- The load-bearing frame of a robotic finger's first segment, from knuckle to middle joint. Two per hand, 600 a year.
- Datum: knuckle axis; x across, y to the palm, z along the finger. The middle joint is at z 31.
- Both joints: Ø3 pins in flanged bushes, Ø4 outside and 1.5 mm long. The parts between the bushes are 6.0 mm wide.
- A drive link pulls on a Ø2 pin at y 5.2, z 4.7, with up to 1,350 N.
- Two rods run inside, from y -3.3 at the knuckle to y 4.2 at the middle joint. They cross the lower half of the finger.
- A spring leg rests on an edge at y -2.4, z 27.4.
- The cover slides on along z and is locked by an M2 screw from +x at y 0, z 13.5. Its channel is 9.5 mm wide, from y -4.0 to 3.3 beyond the crank, and 10.1 mm wide over y ±2.6.
- With 50 N on the fingertip, the middle joint pushes 217 N towards the back and 716 N towards the knuckle.

Link, rods and neighbouring hubs all work in the middle, so the frame becomes two cheeks joined at the back. Each cheek is 1.5 mm thick, with 6.2 mm between them: 0.1 mm of play on each side.

The web that joins them is 1.5 mm thick and lies between z 17.9 and 27.4. Lower down the rods would hit it; up there they have crossed to the front. Its upper inner edge is the spring's seat.

The worst bending is just above the crank, at z 11, where the cheeks are 7.0 mm deep: 217 × 20 / 24.5 mm³ = 177 MPa, plus 34 MPa of compression. The link's pin presses on the cheeks with 1,350 / (2 × 1.5 × 2) = 225 MPa. Both suit 7075-T6, milled from stock; a softer alloy would leave little margin at the pin.

A round pad, 0.45 mm high, gives the cover's screw more thread than the cheek alone.

The part in CadQuery (millimetres):

```python
"""Medium proximal frame."""

import math
import cadquery as cq

PROXIMAL = {"Long": 38, "Medium": 31, "Short": 26}
DOWEL_RUN = 2.05
LEAD_IN = 0.3
BUSH_D = 4
BUSH_FLANGE = 0.3
PLAY = 0.1
TONGUE, ROD_T, CHEEK = 3.8, 1, 1.5
HUB_W = TONGUE + 2 * (PLAY + ROD_T)
FORK = HUB_W + 2 * PLAY
FRAME_W = FORK + 2 * CHEEK
PIN_L = FRAME_W + 2 * BUSH_FLANGE + PLAY
CRANK_R, CRANK_ANGLE = 7, 42
FRAME_BACK, FRAME_FRONT, KNUCKLE_R, CHEEK_R, CRANK_LOBE = -3.9, 3.1, 4.3, 3.1, 2.4
WEB_T, WEB_L, WEB_GAP = 1.5, 9.5, 3.6
COVER_LOCK = (6.3, 0, 13.5)
LOCK_PAD, LOCK_PAD_X = 4.6, PIN_L / 2 + PLAY  # the frame's pad under the cover's screw
FAR = 120


def polar(radius, angle):
    return radius * math.cos(math.radians(angle)), radius * math.sin(math.radians(angle))


CRANK = polar(CRANK_R, CRANK_ANGLE)


def lobed(plane, *circles):
    """The outline of a band laid anticlockwise round circles (u, v, radius); a negative radius is a hollow, 0 a corner."""
    lines = []
    for (u, v, r), (u2, v2, r2) in zip(circles, circles[1:] + circles[:1]):
        normal = math.degrees(math.atan2(v2 - v, u2 - u) - math.acos((r - r2) / math.hypot(u2 - u, v2 - v)))
        (du, dv), (du2, dv2) = polar(r, normal), polar(r2, normal)
        lines.append(((u + du, v + dv), (u2 + du2, v2 + dv2)))
    outline = cq.Workplane(plane).moveTo(*lines[0][0])
    for (_, b), (c, _) in zip(lines, lines[1:] + lines[:1]):
        outline = outline.lineTo(*b)
        if math.dist(b, c) > 1e-6:
            outline = outline.tangentArcPoint(c, relative=False)
    return outline.close()


size = "Medium"

length = PROXIMAL[size]
web = (length - WEB_GAP - WEB_L, length - WEB_GAP)

side = lobed(
    "YZ",
    (0, 0, KNUCKLE_R),
    (*CRANK, CRANK_LOBE),
    (FRAME_FRONT + 4, 11, -4),
    (0, length, CHEEK_R),
    (-CHEEK_R, web[1], 0),
    (FRAME_BACK, web[1], 0),
    (FRAME_BACK, 8, 0),
)
frame = side.extrude(FRAME_W / 2, both=True)

# the fork: open in front of the web, below it and above it
front = cq.Workplane(origin=(0, FRAME_BACK + WEB_T, 0)).box(FORK, 20, FAR, centered=(True, False, True))
below = cq.Workplane(origin=(0, 0, -10)).box(FORK, FAR, web[0] + 10, centered=(True, True, False))
above = cq.Workplane(origin=(0, 0, web[1])).box(FORK, FAR, FAR, centered=(True, True, False))
frame = frame.cut(front).cut(below).cut(above)

# bush seats, with a lead-in at both mouths
frame = (
    frame.pushPoints([(0, 0), (0, length)])
    .circle(BUSH_D / 2)
    .cutThruAll()
    .faces("<X or >X")
    .edges(cq.selectors.RadiusNthSelector(0))
    .chamfer(LEAD_IN / 2)
)

# crank dowel
frame = frame.pushPoints([CRANK]).circle(DOWEL_RUN / 2).cutThruAll()

# cover lock pad and its screw hole, through one cheek only
pad = (
    cq.Workplane("YZ", origin=(FRAME_W / 2, *COVER_LOCK[1:]))
    .circle(LOCK_PAD / 2)
    .extrude(LOCK_PAD_X - FRAME_W / 2)
)
screw = cq.Workplane("YZ", origin=(0, *COVER_LOCK[1:])).circle(1).extrude(FAR)

result = frame.union(pad).cut(screw)
```
